A ball-shaped camera housing, 72 mm across, tilts between two arms. One side has the motor; you design the cover for the other, free-running side. Measure outward from the ball's centre along the tilt axis.

The ball's shell ends in a flat face at 24, with a 35 mm opening through a ring that starts at 18. Four 1.8 mm pilot holes for 2.2 mm tapping screws lie at ±12 fore and aft, ±18 up and down. The arm's inner face is at 33.5. A bearing in it, 6 mm bore, fills 33.5 to 36.5 and runs on a 6 x 12 mm steel pin that your part holds. A groove in the arm, 11.5 mm radius, 4.8 mm wide and 2.5 mm deep, limits the tilt and saves the leads from a twisting hand. With the camera level, your stop stands straight aft of the axis; from there the groove runs 30° down and 95° up.

Inside the ball your part also carries a round circuit board, 30 x 2.5 mm. The ball weighs under 0.2 kg, and the motor's peak is 0.05 N m. Outdoor use, 100 a year.

Ball surface outside, board seat and pin socket inside: at this volume that is one PA12 powder print.

The outside follows the 36 mm sphere from 24 to a flat at 32, 1.5 mm short of the arm. A 34.5 mm spigot centres the cover in the shell's opening. The screw heads are sunk, with 1.5 mm of nylon under each. A fine seam line runs round them.

The steel pin is bonded in a 6.2 mm hole. The 0.2 mm of play leaves room for the adhesive. It reaches from 36.5 in to 24.5, and a 9 mm boss supports it to 0.6 mm from the arm.

A ring is hollowed out round the pin's post, to save weight and an uneven lump of nylon. The board sits over it in a 30.5 mm recess. The stop is a second steel pin, 4 x 12 mm, which enters the arm's groove and ends 0.5 mm off its floor. At peak torque it takes about 4 N.

A twisting hand is far harder on it. 50 N at the ball's 36 mm radius is 1.8 N m, or 157 N on the stop. That acts about 2.5 mm from its root and would bend a 3.6 mm nylon peg to 85 MPa; printed PA12 breaks near 45. Such a peg would snap at about half that twist, and the leads would lose their guard. The 4 mm pin bends to 62 MPa, which is little for steel. It reaches from 35.5 in to 23.5, bonded in a 4.2 mm hole, and presses on the nylon at the hole's mouth with about 27 MPa. An 8 mm post round it, left standing in the hollow as far as the board's seat at 22, holds it.

The model, in build123d:

```python
"""Idler cheek. The origin is the ball's centre; outward is -y, aft is +x and up is +z."""

import math
from build123d import *

LEAD_IN = 0.5
BALL_R = 36
BALL_WALL = 2
BALL_SEAM, BALL_SIDE, BALL_RING, BALL_OPENING = 24, 32, 18, 35
BALL_SCREWS = (24, 36)
BALL_SCREW_SEAT = 25.5
CHEEK_SEAM_R, CHEEK_LOBE_R, CHEEK_SEAM = 19, 3.1, 0.5  # the seam that runs round the side screws
CONTROLLER_D = 30
CONTROLLER_SEAT = 22
DRIVE_LENGTH = 13.5
DRIVE_SHAFT_D = 6
DRIVE_BEARING = 3
PITCH_FACE = 20
YOKE_INSIDE = PITCH_FACE + DRIVE_LENGTH
PITCH_STOP_R = 11.5
STOP_PIN_D, STOP_POST_D = 4, 8  # a steel pin stops the tilt; a nylon peg would snap under a twisting hand
STOP_DEPTH = 2.5
ON_BASE = (Align.CENTER, Align.CENTER, Align.MIN)


def grid_of(size, x=0, y=0):
    return [(x + i * size[0] / 2, y + j * size[1] / 2) for i in (-1, 1) for j in (-1, 1)]


def peg(places, along, d, length, mode=Mode.ADD):
    """A round boss from each place, along a direction."""
    with Locations(*[Plane(origin=place, z_dir=along) for place in places]):
        Cylinder(d / 2, length, align=ON_BASE, mode=mode)


def drill(places, along, d, depth):
    peg(places, along, d, depth, Mode.SUBTRACT)


def spin(points, mode=Mode.ADD, plane=Plane.XY):
    """Revolves (radius, height) points about the plane's normal."""
    with BuildSketch(Plane(plane.origin, x_dir=plane.x_dir, z_dir=-plane.y_dir)) as section:
        Polygon(*points, align=None)
    revolve(section.sketch, Axis(plane.origin, plane.z_dir), mode=mode)


LOCK_PLANE = Plane((0, 0, 0), x_dir=(1, 0, 0), z_dir=(0, -1, 0))
IDLER_Y = YOKE_INSIDE + DRIVE_BEARING
SIDE_SCREWS = grid_of(BALL_SCREWS)


def ball_slice(radius, y0, y1, mode=Mode.ADD):
    """The part of a sphere between two planes across y."""
    rim = lambda y: (math.sqrt(radius**2 - y**2), y)
    with BuildSketch() as section:
        with BuildLine():
            Polyline(rim(y0), (0, y0), (0, y1), rim(y1))
            ThreePointArc(rim(y0), rim((y0 + y1) / 2), rim(y1))
        make_face()
    revolve(section.sketch, Axis.Y, mode=mode)


def cheek_seam(side):
    with BuildPart() as seam:
        with BuildSketch(Plane.XZ.offset(-side * BALL_SEAM)) as line:
            for grown, mode in ((CHEEK_SEAM, Mode.ADD), (0, Mode.SUBTRACT)):
                Circle(CHEEK_SEAM_R + grown, mode=mode)
                with Locations(*SIDE_SCREWS):
                    Circle(CHEEK_LOBE_R + grown, mode=mode)
        extrude(line.sketch, BALL_SIDE - BALL_SEAM, dir=(0, side, 0))
        ball_slice(BALL_R - CHEEK_SEAM, side * BALL_SEAM, side * BALL_SIDE, Mode.SUBTRACT)
    return seam.part


def ball_cheek(side):
    """A side cover of the ball, with the spigot that pilots it in the shell."""
    ball_slice(BALL_R, side * BALL_SEAM, side * BALL_SIDE)
    add(cheek_seam(side), mode=Mode.SUBTRACT)
    peg([(0, side * BALL_SEAM, 0)], (0, -side, 0), BALL_OPENING - 0.5, BALL_SEAM - BALL_RING)
    drill([(x, side * BALL_SEAM, z) for x, z in SIDE_SCREWS], (0, side, 0), 2.5, BALL_R)
    drill([(x, side * BALL_SCREW_SEAT, z) for x, z in SIDE_SCREWS], (0, side, 0), 4.6, BALL_R)


IDLER_PIN = 12
STOP_PIN, STOP_PIN_Y = 12, YOKE_INSIDE + STOP_DEPTH - LEAD_IN  # its length, and its outer end in the arm's groove

with BuildPart() as cheek:
    ball_cheek(-1)
    peg([(0, -BALL_SIDE, 0)], (0, -1, 0), 9, YOKE_INSIDE - BALL_SIDE - 0.6)
    spin([(5.5, BALL_RING), (13, BALL_RING), (13, BALL_SIDE - BALL_WALL), (5.5, BALL_SIDE - BALL_WALL)], Mode.SUBTRACT, LOCK_PLANE)
    peg([(PITCH_STOP_R, -CONTROLLER_SEAT, 0)], (0, -1, 0), STOP_POST_D, BALL_SIDE - BALL_WALL - CONTROLLER_SEAT)
    drill([(0, -IDLER_Y, 0)], (0, 1, 0), DRIVE_SHAFT_D + 0.2, IDLER_PIN)
    drill([(PITCH_STOP_R, -STOP_PIN_Y, 0)], (0, 1, 0), STOP_PIN_D + 0.2, STOP_PIN)
    drill([(0, -CONTROLLER_SEAT, 0)], (0, 1, 0), CONTROLLER_D + 0.5, CONTROLLER_SEAT - BALL_RING)

result = cheek.part
```
